Where a corrugated cable conduit enters a robot's hollow upper arm, it must be held against the inside of the arm's wall so that the swinging loop outside, tugging with up to 100 N, can't pull it out. The conduit is 40 mm across with corrugations every 5 mm and passes right through; with the datum on the wall under the conduit's centreline, two screw holes for M5 lie 30 mm to each side, with screws from outside that reach 10 mm in. Four 6 mm studs locate the piece, one on each side at 40 mm out and 6 mm ahead of the screw holes along the conduit, and one on each side at 30 mm out and 13 mm ahead; the room is 69 mm high, and 1,200 are needed a year.

The tug runs along the conduit, so friction alone is a poor bet. This saddle also grips by shape: three ribs, 1.5 mm high and wide at 5 mm pitch, sit in the corrugations.

It is milled from 6061-T6 as a block 72 mm wide, 18.5 mm long and 48 mm high. The U-shaped opening is 40 mm wide but only 39 mm deep, so tightening the screws squeezes the conduit by 1 mm against the wall. 9 mm of metal remain over the crown.

Each leg is 16 mm wide and has a blind M5 thread, 12 mm deep, for the 10 mm that the screw reaches in. The threads open toward the wall, because only the outside can be reached with a key. The block's width leaves 1 mm to each side stud and its length 0.75 mm to the front ones. That lets it be pushed home blind, with the holes nearly in line.

CAD program (FreeCAD, mm):

```python
"""Conduit clamp."""

import FreeCAD as App
import Part
from FreeCAD import Vector

PITCH = {3: 0.5, 4: 0.7, 5: 0.8, 6: 1, 8: 1.25, 10: 1.5, 12: 1.75}
TAP_DRILL = {3: 2.5, 4: 3.3, 5: 4.2, 6: 5, 8: 6.8, 10: 8.5, 12: 10.2}
RUN_OUT = 2.5  # pitches drilled past a blind thread
POINT = 0.3  # length of a drill's point, in diameters
CONDUIT_D = 40
CLAMP_RIB = 1.5
CONDUIT_PITCH = 5
CLAMP_RIBS, CLAMP_SQUEEZE = 3, 1  # the saddle is so much lower than the conduit
CLAMP_SIZE = (72, (CLAMP_RIBS + 1) * CONDUIT_PITCH - CLAMP_RIB, 48)
CLAMP_SPAN = 60
CLAMP_THREADS = ([(-CLAMP_SPAN / 2, 0), (CLAMP_SPAN / 2, 0)], 5, 12)  # points, d, depth


def drilled(d, depth):
    """Diameter and full depth of the drill that goes first."""
    return TAP_DRILL[d], depth + RUN_OUT * PITCH[d]


def tapped_hole(x, y, d, depth):
    """The tools for a blind thread that goes up from the bottom face."""
    core, full = drilled(d, depth)
    return [
        Part.makeCylinder(d / 2, depth + 1, Vector(x, y, -1)),
        Part.makeCylinder(core / 2, full + 1, Vector(x, y, -1)),
        Part.makeCone(core / 2, 0, POINT * core, Vector(x, y, full)),
    ]


BLOCK_CORNER = 2


def saddle(y, width, rib=0):
    """The room for the conduit, open at the bottom, from y over a width."""
    r = CONDUIT_D / 2 - rib
    z = CONDUIT_D / 2 - CLAMP_SQUEEZE
    a, b = Vector(-r, y, -1), Vector(-r, y, z)
    c, d = Vector(r, y, z), Vector(r, y, -1)
    outline = Part.Wire([
        Part.LineSegment(a, b).toShape(),
        Part.Arc(b, Vector(0, y, z + r), c).toShape(),
        Part.LineSegment(c, d).toShape(),
        Part.LineSegment(d, a).toShape(),
    ])
    return Part.Face(outline).extrude(Vector(0, width, 0))


length, width, height = CLAMP_SIZE
half = width / 2
part = Part.makeBox(length, width, height, Vector(-length / 2, -half, 0))
part = part.makeFillet(BLOCK_CORNER, [e for e in part.Edges if abs(e.Length - width) < 1e-6])

# bore between the ribs' crests, then the grooves beside the ribs
part = part.cut(saddle(-half - 1, width + 2, CLAMP_RIB))
for k in range(CLAMP_RIBS + 1):
    part = part.cut(saddle(k * CONDUIT_PITCH - half, CONDUIT_PITCH - CLAMP_RIB))

points, thread_d, thread_depth = CLAMP_THREADS
for x, y in points:
    for tool in tapped_hole(x, y, thread_d, thread_depth):
        part = part.cut(tool)

result = part.removeSplitter()
Part.show(result)
```
